Each spray pump on a crop drone is a small centrifugal pump with a sealed motor. This is its wheel.

1. Delivers 15 L/min at 1.5 bar, at 9,000 rpm. The motor gives 0.15 N m, and 0.3 at its peak.
2. Turns anticlockwise, seen from the inlet.
3. Datum: the pump's mounting face, with z toward the motor. The chamber runs from z = 3 to the motor's face at 18.5 mm and is 60 mm in diameter. The inlet is a 20 mm hole on the axis.
4. The shaft is 6 mm, from z = 8 to the motor, with a flat 2.4 mm from its centre and an M3 thread in its end.
5. Suction pulls the wheel toward the inlet.
6. Runs in pesticides and fertiliser with fine grit.
7. 40,000 a year.

Pressure sets the diameter. Vanes that reach 26 mm from the axis move at 0.026 × 942 = 24.5 m/s, and half the density times the speed squared is 3.0 bar. That is twice what is asked, which leaves room for losses in an open wheel.

The wheel is a 2 mm disc, 54 mm across, with six vanes swept back against the rotation. The vanes have no front shroud, so the piece leaves a plain two-part mould and grit has nowhere to lodge. They stop 1 mm short of the chamber's front wall, and the disc runs 1 mm off the motor's face.

I choose PP-GF30 because it resists the chemicals and the glass holds the hub's shape. The hub's bore has a flat that takes the torque, so nothing relies on friction. An M3 screw through the hub's nose holds the wheel against the suction.

The model, in CadQuery:

```python
"""Impeller. Six swept-back vanes on a disc; the flat in its hub takes the torque, and a screw the suction."""

import math
import cadquery as cq

CLEAR = {3: 3.4, 4: 4.5, 5: 5.5, 6: 6.6, 8: 9}


def tan(degrees):
    return math.tan(math.radians(degrees))


def d_bore(d, z0, z1, draft=0):
    """A shaft's section with its flat."""
    grow = -(z1 - z0) * tan(draft)
    flat = d / 2 - 0.6
    cone = cq.Solid.makeCone(d / 2, d / 2 + grow, z1 - z0, cq.Vector(0, 0, z0))
    return (
        cq.Workplane("XZ")
        .polyline([(-d, z0), (flat, z0), (flat + grow, z1), (-d, z1)])
        .close()
        .extrude(d, both=True)
        .intersect(cq.Workplane(obj=cone))
    )


impeller = (
    cq.Workplane("XZ")
    .polyline([(0, 6), (5.2, 6), (5.5, 15.5), (27, 15.5), (27.1, 17.5), (0, 17.5)])
    .close()
    .revolve(360, (0, 0, 0), (0, 1, 0))
)

vane_outline = (
    cq.Sketch()
    .polygon([(9, -1), (18, 2.5), (24, 11), (22.2, 11.8), (16.8, 4.3), (8.4, 1), (9, -1)])
    .vertices(cq.selectors.NearestToPointSelector((18, 2.5, 0)))
    .fillet(14)
    .reset()
    .vertices(cq.selectors.NearestToPointSelector((16.8, 4.3, 0)))
    .fillet(12)
    .reset()
)
vane = cq.Workplane("XY", origin=(0, 0, 16)).placeSketch(vane_outline).extrude(-12, taper=1)
for k in range(6):
    impeller = impeller.union(vane.rotate((0, 0, 0), (0, 0, 1), 60 * k))

screw_hole = cq.Workplane("XY", origin=(0, 0, 5)).circle(CLEAR[3] / 2).extrude(4)
impeller = impeller.cut(d_bore(6.1, 8, 18, -0.6)).cut(screw_hole)

result = impeller
```
